Design the foot under each corner of a 5.5 m lift tower that is anchored to a concrete floor. There are four to a tower and 160 a year.

Take the outer corner of the post as datum, with x and y running inward along the tower's two faces. The post stands on the foot. Inside it is a corner angle, 12 mm thick, whose legs reach x = 104 and y = 134. It is welded to the foot from the inside.

Two M16 floor anchors hold the foot, at (-24, -24) and (122, 122). The foot rests on nuts on these anchors, about 20 mm above the floor, and is levelled by 10 mm each way. A second nut clamps it from above.

It carries up to 4 kN down. It may stand out by 60 mm from the tower's faces. The same foot should fit left and right corners.

The foot spans two anchors on a diagonal and carries the corner between them. A flat plate is enough: S235, 12 mm thick, laser-cut and powder-coated.

It is 200 mm square and reaches from -50 to 150 on both axes. That covers both legs of the corner angle and leaves at least 26 mm from each anchor's centre to the plate's edge.

The anchors are 206 mm apart. With 4 kN midway, the moment is 4,000 x 206 / 4 = 206 N m. Across the other diagonal the plate is about 280 mm wide, with 280 x 12² / 6 = 6,720 mm³, so the stress is about 31 MPa.

The holes are 17.5 mm for M16. Outline and holes are symmetrical about the diagonal, so the plate fits either hand when turned over. The corners are rounded to 8 mm.

CAD program (build123d, mm):

```python
"""Foot plate."""

from build123d import *

BLOCK_T = 12
FOOT = 200
FOOT_OUT = 50
ANCHORS = ((-24, -24), (122, 122))
CLEAR = {4: 4.5, 6: 6.6, 8: 9, 10: 11, 12: 13.5, 14: 15.5, 16: 17.5}
Z = Vector(0, 0, 1)
UP = (Align.CENTER, Align.CENTER, Align.MIN)


def holes(d, depth, way, points):
    """Holes in the piece being built, from each point along one way."""
    if points:
        with Locations(*[Plane(origin=point, z_dir=way) for point in points]):
            Cylinder(d / 2, depth, align=UP, mode=Mode.SUBTRACT)


def block(xs, ys, zs, mode=Mode.ADD):
    """A box between these limits in the piece being built."""
    with Locations((sum(xs) / 2, sum(ys) / 2, sum(zs) / 2)):
        Box(abs(xs[1] - xs[0]), abs(ys[1] - ys[0]), abs(zs[1] - zs[0]), mode=mode)


def flat_plate(xs, ys, t, bores=(), r=0):
    """A plain plate; bores: diameter, x, y."""
    with BuildPart() as plate:
        block(xs, ys, (0, t))
        if r:
            fillet(plate.edges().filter_by(Axis.Z), r)
        for d, x, y in bores:
            holes(d, t, Z, [(x, y, 0)])
    return plate.part


edges = (-FOOT_OUT, FOOT - FOOT_OUT)

result = flat_plate(edges, edges, BLOCK_T, [(CLEAR[16], x, y) for x, y in ANCHORS], r=8)
```
